Needed: an intermediate gear for a closed, greased train, turning at 240-288 rpm on a fixed steel pin of 2.5 mm. Take heights from the cover's inner face; a steel plate closes the space at 7.5.

A nylon pinion drives it: 10 teeth, module 0.6, shift +0.3, 10.5 mm away, teeth from 0.5 to 2.4, floating 0.2 each way. It drives a wheel of 24 teeth, module 0.6, shift -0.3, 10.8 mm away, from 2.3 to 4.1, floating 0.15. That wheel's hub is 4.4 across and reaches down to the cover. The ratios are 2.5 in and 2 out.

When someone blocks the output shaft, this gear sees pulses of 27.5 N mm. The can may reach 90 °C near the coil. Volume is 500,000 a year, with no service after closing.

The two centre distances and ratios settle the teeth: a 25-tooth wheel and a 12-tooth pinion, both module 0.6. I mould them as one piece in acetal, which runs easily against the nylon pinion at this speed.

The wheel lies at 0.5-1.7 mm, under the next one. The gear's own pinion takes the highest load when blocked: 27.5/3.6 = 7.6 N. With the floats at their worst, 1.6 mm of width stays in mesh, so the roots see 7.6/(1.6 × 0.6 × 0.27), about 29 MPa. That needs a test in a hot can.

A 4.4 mm sleeve runs nearly the full height, leaving 0.15 mm at each end, so the sleeve takes thrust and the teeth never rub cover or plate. The bore is 2.6 mm. A 0.4 mm recess in the wheel's lower face thins the web to 0.8 mm, nearer to the teeth in thickness.

The model, in CadQuery:

```python
"""First gear."""

from math import acos, cos, degrees, pi, radians, sin, tan
import cadquery as cq

GEAR_ROOM = 7.5
MESHES = (  # module, pinion teeth, wheel teeth, the wheel's faces above the cover
    (0.6, 10, 25, (0.5, 1.7)),
    (0.6, 12, 24, (2.3, 4.1)),
    (0.7, 13, 26, (4.7, 7.1)),
    (0.8, 11, 22, (0.5, 4.1)),
)
PRESSURE, SHIFT, BACKLASH, GEAR_RIM = radians(20), 0.3, 0.2, 2.5  # shift, backlash and the rim under the roots in modules
AXLE_D = 2.5
SLEEVE_D = 4.4
SLEEVE_FILLET = 0.1
OVERHANG = 0.1
RUN_PLAY = 0.1
END_FLOAT = 0.15


def polar(r, angle):
    return r * cos(radians(angle)), r * sin(radians(angle))


def disc(d, z0, z1):
    return cq.Workplane("XY", origin=(0, 0, z0)).circle(d / 2).extrude(z1 - z0)


def teeth(module, count, shift, z0, z1):
    """Involute spur teeth with round roots; one tooth points along x."""
    pitch = module * count / 2
    base, root, tip = pitch * cos(PRESSURE), pitch + (shift - 1.25) * module, pitch + (shift + 1) * module
    foot = max(base, root + 0.4 * module)
    at_base = (pi / 2 + 2 * shift * tan(PRESSURE) - BACKLASH / 2) / count + tan(PRESSURE) - PRESSURE
    radii = [foot + (tip - foot) * share for share in (0, 0.1, 0.3, 0.6, 1)]
    flank = [(r, degrees(at_base - tan(acos(base / r)) + acos(base / r))) for r in radii]
    step = 360 / count
    profile = cq.Workplane("XY", origin=(0, 0, z0)).moveTo(*polar(foot, -flank[0][1]))
    for a in (step * n for n in range(count)):
        rising = [polar(r, a - half) for r, half in flank]
        falling = [polar(r, a + half) for r, half in reversed(flank)]
        profile = (
            profile.spline(rising[1:], includeCurrent=True)
            .threePointArc(polar(tip, a), falling[0])
            .spline(falling[1:], includeCurrent=True)
            .threePointArc(polar(root, a + step / 2), polar(foot, a + step - flank[0][1]))
        )
    return profile.close().extrude(z1 - z0)


module, _, count, (low, high) = MESHES[0]
next_module, next_count, _, (_, next_high) = MESHES[1]

# Radius and floor of the recess in the wheel, on the side away from its pinion
recess_r = module * (count / 2 - SHIFT - 1.25 - GEAR_RIM)
floor = low + (high - low) / 3

gear = (
    teeth(module, count, -SHIFT, low, high)
    .cut(disc(2 * recess_r, low, floor))
    .union(teeth(next_module, next_count, SHIFT, high, next_high + OVERHANG))
    .union(disc(SLEEVE_D, END_FLOAT, GEAR_ROOM - END_FLOAT))
)

# The edges where the sleeve leaves the body that it runs through
sleeve_roots = (
    gear.edges("%CIRCLE")
    .filter(lambda edge: abs(edge.radius() - SLEEVE_D / 2) < 0.001)
    .sort(lambda edge: edge.Center().z)[1:-1]
)
gear = sleeve_roots.fillet(SLEEVE_FILLET)

result = gear.cut(disc(AXLE_D + RUN_PLAY, 0, GEAR_ROOM))
```
